This cover closes the sides and back of a hospital robot's base, behind the drive axle. Trolleys hit it and cleaners wipe it. Datum: on the floor, on the centre line, below the axle; y runs rearward.

- Outer faces at x = ±250 and y = 325 mm; heights 30 to 176 mm.
- A front cover ends at y = −0.5; leave a 1 mm joint.
- Pads at x = ±247 take M4 screws at y = 160, heights 80 and 140.
- Straight, flat-backed rubber bumpers stick on at heights 30 to 60. They end 10 mm short of the rear corners. Their plugs need 16 mm holes at height 45: y = 270 on each side, and x = −110 at the back.
- Four pairs of sonar sleeves for 19 mm holes, pitch 27, height 145: y = 235 on each side, x = ±150 at the back.
- A 170 × 70 mm recess with controls behind, centred at x = 30, height 125, must stay reachable.
- 150 a year.

The brief describes a plain U with flat faces, so one sheet can make it. I use 3 mm ABS, cut flat on a router and bent hot over a form. A laser would melt and char its edges and give off hydrogen cyanide. At 150 a year this avoids a mould, and a knocked cover is cheap to replace. The sheet's thickness puts its inner face at x = ±247, right on the pads.

The two rear corners have a 10 mm outer radius. A larger one would run under the ends of the straight bumpers and leave them unsupported.

The front edges stop at y = 0.5, which gives the 1 mm joint. The screw holes are 4.5 mm, so the cover can shift a little to even out that joint. The control opening matches the recess, with 8 mm corners. It leaves 12 mm of sheet to the nearest sonar hole and 16 mm to the top edge. Every hole lies on a flat face, so all of them are cut before bending and keep their shape.

The model, in CadQuery:

```python
"""Rear cover. The origin is on the floor, on the centre line, 65 mm ahead of the axle: y here is the brief's y plus 65."""

import cadquery as cq

R = 250
REAR_Y, REAR_R = 390, 10  # the back and its corners, which lie behind the ends of the straight bumpers
WALL = 3
SEAM = 1
FLOOR_GAP = 30
BUMPER_TOP = 60
BUMPER_LEAD_X, BUMPER_LEAD_Y, BUMPER_LEAD_HOLE = -110, 335, 16  # a lead passes its hole with its plug on
COVER_TOP = 176
SONAR_PITCH = 27
SONAR_HOLE = 19
REAR_SONAR_X, REAR_SONAR_Y, REAR_SONAR_Z = 150, 300, 145  # two look back, and one from each rear flank
PLATE_T = 3
POST_W = 20
POST_L = 40
BASE_POST_Y = 215
MIDDLE_POST_Y = (-275, 341)
BASE_SCREW_Z = (80, 140)
CLEAR = {3: 3.4, 4: 4.5, 5: 5.5, 8: 8.5}
SOCKET_X = (30, -30, 90)
SOCKET_Z = 125
NICHE_SIZE = (170, 70)
AXLE_Y = 65
SIDES = (1, -1)  # the robot's left, then its right

NICHE_Y = MIDDLE_POST_Y[1] + POST_L / 2 + PLATE_T
BUMPER_Z = (FLOOR_GAP + BUMPER_TOP) / 2
REAR_SCREW_Y = BASE_POST_Y + POST_W / 2
FRONT_Y = AXLE_Y + SEAM / 2


def body(inset):
    """The rear half of the body, drawn in by inset."""
    return (
        cq.Workplane("XY", origin=(0, FRONT_Y, FLOOR_GAP))
        .box(2 * (R - inset), REAR_Y - inset - FRONT_Y, COVER_TOP - FLOOR_GAP, centered=(True, False, False))
        .edges("|Z and >Y")
        .fillet(REAR_R - inset)
    )


def flank_holes(points, d):
    """Round bars to cut with, right through both flanks."""
    return cq.Workplane("YZ").pushPoints(points).circle(d / 2).extrude(R + WALL, both=True)


def back_holes(points, d):
    """Short round bars through the back wall."""
    return cq.Workplane("XZ", origin=(0, REAR_Y, 0)).pushPoints(points).circle(d / 2).extrude(12, both=True)


niche = (
    cq.Workplane("XZ", origin=(SOCKET_X[0], REAR_Y, SOCKET_Z))
    .rect(*NICHE_SIZE)
    .extrude(REAR_Y - NICHE_Y)
    .edges("|Y")
    .fillet(8)
)

flank_sonars = [(REAR_SONAR_Y + s * SONAR_PITCH / 2, REAR_SONAR_Z) for s in SIDES]
back_sonars = [(side * REAR_SONAR_X + s * SONAR_PITCH / 2, REAR_SONAR_Z) for side in SIDES for s in SIDES]

cover = (
    body(0)
    .cut(body(WALL))
    .cut(niche)
    .cut(back_holes([(BUMPER_LEAD_X, BUMPER_Z)], BUMPER_LEAD_HOLE))
    .cut(flank_holes([(BUMPER_LEAD_Y, BUMPER_Z)], BUMPER_LEAD_HOLE))
    .cut(back_holes(back_sonars, SONAR_HOLE))
    .cut(flank_holes(flank_sonars, SONAR_HOLE))
    .cut(flank_holes([(REAR_SCREW_Y, z) for z in BASE_SCREW_Z], CLEAR[4]))
)

result = cover
```
